This part is the bearing housing at a lifting arm's elbow, where a level forearm turns about a vertical spindle. With the datum in the middle of its underside, the spindle brings from below a seal of 60 x 80 x 8 mm, a 2 mm gap, two taper roller bearings of 50 x 80 x 20 with 24 between their outer rings, and a lock nut 65 across and 11 thick, all to be enclosed under a 104 mm lid. Two upright cheeks, 12 thick and 110 wide at the foot, hold it with their inner faces 54 to each side. A brake bracket's pad, 98 wide and 46 high, lies on the front face, 55 ahead, centred 42 up. The forearm brings 1.3 kN m from any direction. Dusty hall; 40 a year.

Three faces and a bore must be square to each other, so the housing is milled from a sawn block of S355, 110 × 108 × 87 mm. The height covers the stack of 85 and leaves 2 over the nut.

The bore has two 80 mm seats with a 73 mm neck of 24 between them as a shoulder for both outer rings.

Each cheek gets four M10 threads and two 10 mm dowels, 82 apart. The dowels carry the moment: 1.3 kN m / 2 / 0.082 = 8 kN each. They are reamed together with the cheek, so both really share it.

All side holes stand near the corners, where the round bore leaves metal. Their heights alternate so that they miss each other: cheek screws at 14 and 71, bracket threads at 28 and 56, dowels at 43. Four M4 threads on top hold the lid.

The part in CadQuery (millimetres):

```python
"""Elbow block."""

import math
import cadquery as cq

PITCH = {4: 0.7, 8: 1.25, 10: 1.5}
EDGE = 0.5  # lead-in on turned corners
BEARING_OD, BEARING_WIDTH = 80, 20
SEAL, SHOULDER, BETWEEN = 8, 73, 24
GAP, FLANGE_T, LENGTH = 3, 16, 87
SEAL_GAP = 2
HOUSING_FIT = 0.025
ELBOW_GAP, ELBOW_BLOCK_L = 108, 110
ELBOW_SCREWS = [(x, z) for x in (-41, 41) for z in (14, 71)]  # on the block, from the middle of its underside
ELBOW_DOWELS = [(-41, 43), (41, 43)]
ELBOW_PAD_SCREWS = [(y, z) for y in (-40, 40) for z in (47, 75)]
ELBOW_LID_PCD = 94
ELBOW_BLOCK_Z = FLANGE_T + GAP
DOWN = (0, 0, -1)


def reamed(points, along, d, depth):
    return [(at, along, d, depth, 0, round(d - 0.3, 1)) for at in points]


def tapped(points, along, d, depth):
    return [(at, along, d, depth, PITCH[d], round(d - PITCH[d], 1)) for at in points]


def cut(body, bores):
    """Sinks holes in the body. A blind hole ends in the drill's point, and a blind thread has some plain core under it."""
    for at, along, d, depth, pitch, core in bores:
        deep = depth + 3 * pitch
        line = [(0, 0), (d / 2, 0), (d / 2, depth), (core / 2, depth)]
        if pitch:
            line.append((core / 2, deep))
        line.append((0, deep + 0.3 * core))
        tool = cq.Workplane("XZ").polyline(line).close().revolve(360, (0, 0, 0), (0, 1, 0))
        mouth = cq.Plane(origin=at, normal=along)
        body = body.cut(cq.Workplane(obj=tool.val().moved(mouth.location)))
    return body


def ring(pcd, count, start=45):
    return [(pcd / 2 * math.cos(a), pcd / 2 * math.sin(a)) for a in (math.radians(start + 360 * k / count) for k in range(count))]


def level(points, z):
    return [(x, y, z) for x, y in points]


def housing_line():
    """The (r, z) line of the bore from the seal's end, with a lead-in at each mouth."""
    first = SEAL + SEAL_GAP + BEARING_WIDTH
    seat = (BEARING_OD - HOUSING_FIT) / 2
    neck = SHOULDER / 2
    return [
        (seat + EDGE, 0),
        (seat, EDGE),
        (seat, first),
        (neck, first),
        (neck, first + BETWEEN),
        (seat, first + BETWEEN),
        (seat, LENGTH - EDGE),
        (seat + EDGE, LENGTH),
    ]


ELBOW_BLOCK_DOWELS = [b for s in (1, -1) for b in reamed([(x, s * ELBOW_GAP / 2, z) for x, z in ELBOW_DOWELS], (0, -s, 0), 10, 20)]
ELBOW_BLOCK_BORES = [*(b for s in (1, -1) for b in tapped([(x, s * ELBOW_GAP / 2, z) for x, z in ELBOW_SCREWS], (0, -s, 0), 10, 21)),
                     *tapped([(ELBOW_BLOCK_L / 2, y, z - ELBOW_BLOCK_Z) for y, z in ELBOW_PAD_SCREWS], (-1, 0, 0), 8, 15),
                     *tapped(level(ring(ELBOW_LID_PCD, 4, 0), LENGTH), DOWN, 4, 8)]


def make_elbow_block():
    housing = (
        cq.Workplane("XZ")
        .polyline([*housing_line(), (0, LENGTH), (0, 0)])
        .close()
        .revolve(360, (0, 0, 0), (0, 1, 0))
    )
    block = cq.Workplane("XY").box(ELBOW_BLOCK_L, ELBOW_GAP, LENGTH, centered=(True, True, False)).cut(housing)
    return cut(block, ELBOW_BLOCK_BORES + ELBOW_BLOCK_DOWELS)


result = make_elbow_block()
```
